- The last gear and output shaft of a wing servo, which turns a horn. Stall is 0.53 N m with 53 N across the horn end.
- Datum: its axis at the housing's joint face, z up.
- Bearings: bore 4 mm from z = 5.54 to 7.54; bore 2 mm from z = -3.4 to -1.1. They also locate it endwise.
- Driving pinion: 10 teeth, module 0.3, 20°, shift +0.3, centres 4.8 mm, teeth from z = 2.75 to 5.46. Ratio 22:10.
- A wheel of 3.48 mm radius on the pinion's axis passes below, up to z = 2.75.
- Room between the walls: 7.2 mm.
- Horn: 15-tooth spline, 3.95 mm over tips, 3.3 mm at roots, ending at z = 11.3, with a central M2 screw. A dust ring of 4.05 mm bore surrounds its root up to z = 8.15.
- A magnet holder is bonded to the lower end, at z = -6, on the 2 mm diameter.
- Dusty surroundings; 5,000 a year.

Wheel, shaft and spline are one piece, so the stall torque crosses no joint. The shaft is turned from 16MnCr5 in one chucking, and the spline is milled. The wheel is hobbed: the shaft is thinner than the tooth roots on both sides, so the hob runs out freely. Case-hardening follows, then grinding of both journals.

The wheel has 22 teeth on a 2.4 mm face and is 6.99 mm across. Below it the shaft narrows to 2.4 mm and clears the passing wheel by 0.12 mm. A 4.6 mm shoulder above and the step at z = -1.1 meet the inner rings only, with 0.04 mm of end play.

The journals are 0.005 mm under the bearing bores and slide in. The spline's 90° grooves run out inside the dust ring. With the M2 hole in its middle, the spline's root sees 0.53 N m / 6.1 mm³ = 87 MPa in torsion.

The model, in CadQuery:

```python
"""Output gear. Wheel, shaft and spline in one. Origin: on its axis at the upper seam."""

import cadquery as cq
from math import acos, cos, degrees, pi, radians, sin, tan

TOP_H = 8.2
LEAD_IN = 0.2
SHAFT_LEAD = 0.3
SPLINE_TEETH, SPLINE_D, SPLINE_ROOT, SPLINE_OUT = 15, 3.95, 3.3, 3.1  # 15-tooth micro servo horn
SPLINE_CHAMFER, SPLINE_FROM, SPLINE_TOP = 0.3, TOP_H - 0.2, TOP_H + SPLINE_OUT  # the 90 degree grooves run out inside the dust ring
HORN_D, HORN_PITCH, HORN_DEPTH, HORN_DRILL_DEPTH, HORN_SINK = 2, 0.4, 4, 4.8, 2.3  # M2 horn screw
# module, pinion, wheel, pinion_shift, wheel_shift, dedendum, centres, face, backlash
MESHES = [(0.15, 13, 45, 0.45, -0.45, 1.35, 4.35, 0.5, 0.035),
          (0.15, 13, 45, 0.45, -0.35, 1.35, 4.35, 0.6, 0.035),  # this mesh and the next stand deeper, as both their gears float on pins
          (0.15, 13, 45, 0.45, -0.35, 1.35, 4.35, 0.8, 0.035),
          (0.2, 10, 33, 0.3, -0.04, 1.25, 4.35, 1.6, 0.025),
          (0.3, 10, 22, 0.3, -0.3, 1.25, 4.8, 2.4, 0.012)]  # 301:1 in all; at stall no tooth root sees more than 900 MPa, notch included
FACES = [mesh[7] for mesh in MESHES]
PRESSURE_ANGLE = 20
WHEEL_ADDENDUM = 0.95
FIRST_WHEEL = -1.5
WHEEL_GAP = 0.25
END_PLAY = 0.04
LEVELS = [FIRST_WHEEL + sum(face + WHEEL_GAP for face in FACES[:k]) for k in range(5)]  # undersides of the wheels
SHOULDER_D, SHOULDER_H, NECK_D = 4.6, 0.1, 2.4  # the output shaft over and under its wheel
CEILING_B = LEVELS[4] + FACES[4] + SHOULDER_H
PAD_H = 0.15
SHELF = LEVELS[1] - PAD_H
UPPER_BEARING, LOWER_BEARING = (4, 7, 2), (2, 6, 2.3)  # bore, outside, width: MR74 and 692
JOURNAL_PLAY = 0.005
UPPER_JOURNAL_D, LOWER_JOURNAL_D = UPPER_BEARING[0] - JOURNAL_PLAY, LOWER_BEARING[0] - JOURNAL_PLAY
UPPER_SEAT_TOP = CEILING_B + END_PLAY + UPPER_BEARING[2]
NECK_END = SHELF - LEAD_IN
SHAFT_END = -6


def polar(r, angle):
    return r * cos(radians(angle)), r * sin(radians(angle))


def teeth(module, count, shift, addendum, dedendum, backlash, z):
    """An involute spur outline with fully rounded roots, and one tooth on +x."""
    a = radians(PRESSURE_ANGLE)
    pitch, step = module * count / 2, 360 / count
    base, root, tip = pitch * cos(a), pitch + module * (shift - dedendum), pitch + module * (shift + addendum)

    def roll(r):
        return acos(min(base / r, 1))

    def half(r):
        return degrees((pi / 2 + 2 * shift * tan(a) - backlash / module) / count + tan(a) - a - tan(roll(r)) + roll(r))

    foot = root
    for _ in range(40):  # the radius at which the root's arc is tangent to both flanks
        gap = radians(step / 2 - half(foot))
        lean = gap + roll(foot)
        foot = (foot + (root + foot * sin(gap) * (1 - sin(lean)) / cos(lean)) / cos(gap)) / 2
    start = max(base, foot)
    radii = [start + (tip - start) * (k / 4) ** 2 for k in range(5)]
    plan = cq.Workplane("XY", origin=(0, 0, z)).moveTo(*polar(foot, -half(foot)))
    for at in (k * step for k in range(count)):
        rise, fall = ([polar(r, at + side * half(r)) for r in radii] for side in (-1, 1))
        if foot < start:
            plan = plan.lineTo(*rise[0])
        plan = (
            plan.threePointArc(rise[1], rise[2])
            .threePointArc(rise[3], rise[4])
            .threePointArc(polar(tip, at), fall[4])
            .threePointArc(fall[3], fall[2])
            .threePointArc(fall[1], fall[0])
        )
        if foot < start:
            plan = plan.lineTo(*polar(foot, at + half(foot)))
        plan = plan.threePointArc(polar(root, at + step / 2), polar(foot, at + step - half(foot)))
    return plan.close()


def wheel_teeth(mesh, z=0):
    module, _, wheel, _, wheel_shift, dedendum, _, _, backlash = mesh
    return teeth(module, wheel, wheel_shift, WHEEL_ADDENDUM, dedendum, backlash, z)


def spline_groove():
    """One vee groove on +x, with the cutter's cone at its lower end."""
    depth = SPLINE_D - SPLINE_ROOT
    inner, outer = SPLINE_ROOT / 2, SPLINE_ROOT / 2 + depth
    plane = cq.Plane.XY(origin=(0, 0, SPLINE_FROM))
    vee = cq.Workplane(plane).polyline([(inner, 0), (outer, -depth), (outer, depth)]).close().extrude(SPLINE_OUT + depth)
    cone = cq.Workplane(plane).polyline([(inner, 0), (outer, -depth), (outer, 0)]).close().revolve(180, (0, 0, 0), (1, 0, 0))
    return vee.union(cone)


lower, neck, shoulder, upper, spline = (d / 2 for d in (LOWER_JOURNAL_D, NECK_D, SHOULDER_D, UPPER_JOURNAL_D, SPLINE_D))
groove = spline_groove()
gear = (
    cq.Workplane("XZ")
    .polyline([(0, SHAFT_END), (lower - SHAFT_LEAD, SHAFT_END), (lower, SHAFT_END + SHAFT_LEAD), (lower, NECK_END), (neck, NECK_END),
               (neck, LEVELS[4]), (shoulder, LEVELS[4]), (shoulder, CEILING_B), (upper, CEILING_B), (upper, UPPER_SEAT_TOP - SHAFT_LEAD),
               (spline, UPPER_SEAT_TOP), (spline, SPLINE_TOP - SPLINE_CHAMFER), (spline - SPLINE_CHAMFER, SPLINE_TOP), (0, SPLINE_TOP)])
    .close()
    .revolve(360, (0, 0, 0), (0, 1, 0))
    .union(wheel_teeth(MESHES[4], LEVELS[4]).extrude(FACES[4]))
)
for k in range(SPLINE_TEETH):
    gear = gear.cut(groove.rotate((0, 0, 0), (0, 0, 1), k * 360 / SPLINE_TEETH))
gear = (
    gear.faces(">Z").workplane(origin=(0, 0, 0))
    .cskHole(HORN_D, HORN_SINK, 90, HORN_DEPTH)
    .faces(">Z").workplane(origin=(0, 0, 0))
    .hole(HORN_D - HORN_PITCH, HORN_DRILL_DEPTH)
)

result = gear
```
